This axle turns the rear wheels of a small remote-controlled car, at about 845 rpm and with up to 8.1 mN·m from a stalled motor. From its middle, it runs in 2.2 mm holes in side walls, 2 mm thick, whose outer faces are at 39 mm; the wheels' blind bores end at 50 mm each side and grip with 1.95 mm over the last 3 mm, behind a 2.1 mm guide; and a plastic gear, bored 2.25 mm and 6 mm long, comes on over the right-hand end and must come to rest with its left face 8.8 mm left of the middle, without measuring. A hand leaning on one side of the car puts up to 21 N on a wheel, at 50 mm from the middle, and 20,000 axles are needed a year, for dry indoor use.

A 2 mm rod, 100 mm long, fills both bores to their floors. Bending is 21 × 12 = 250 N·mm, or about 320 MPa over 0.785 mm³, comfortable for hardened 23MnB4, a steel made for heading.

The gear decides the rest. It has to slide over the wheel's knurl, which is 2.1 mm over its crests, so its 2.25 mm bore would be loose on a plain rod. One heading blow swells a seat to 2.2 mm, and the next upsets a collar 3.6 mm across and 0.8 mm long, whose right face is the stop. Beside it a knurl, 2.35 mm over its crests and 2.2 mm long, bites into the bore. A plain 2.2 mm land ahead of the knurl centres the gear before it grips.

The knurl's crests are held to +0.08/0, because this fit carries the whole drive. The ends are chamfered 0.3 mm to enter the wheels.

CAD program (CadQuery, mm):

```python
"""Drive axle, with its middle at the origin and its right-hand end at +z. The straight knurls under the wheels, 2.1 over their crests, are drawn at the wire's size"""

import cadquery as cq

AXLE_D = 2
AXLE_L = 100
AXLE_CHAMFER = 0.3
SEAT_D, KNURL_RISE, KNURL_L, COLLAR_D, COLLAR_L = 2.2, 0.15, 2.2, 3.6, 0.8  # the gear's seat; its knurl adds the rise to the diameter
GEAR_HUB_L = 4
GEAR_X = -4.8


def axle_profile(middle=()):
    """(radius, height) corners along z, about its middle."""
    r, half, c = AXLE_D / 2, AXLE_L / 2, AXLE_CHAMFER
    return [(0, -half), (r - c, -half), (r, c - half), *middle, (r, half - c), (r - c, half), (0, half)]


def gear_seat():
    """The collar that the gear stops on, the knurl at its crests, and the land that leads the gear on to it."""
    r, land, crest = AXLE_D / 2, SEAT_D / 2, (SEAT_D + KNURL_RISE) / 2
    stop = GEAR_X - GEAR_HUB_L
    return [(r, stop - COLLAR_L - 0.2), (COLLAR_D / 2 - 0.2, stop - COLLAR_L), (COLLAR_D / 2, stop - COLLAR_L + 0.2), (COLLAR_D / 2, stop), (crest, stop),
            (crest, stop + KNURL_L), (land, stop + KNURL_L + 0.2), (land, GEAR_X - 0.4), (r, GEAR_X)]


result = (
    cq.Workplane("XZ")
    .polyline(axle_profile(gear_seat()))
    .close()
    .revolve(360, (0, 0, 0), (0, 1, 0))
)
```
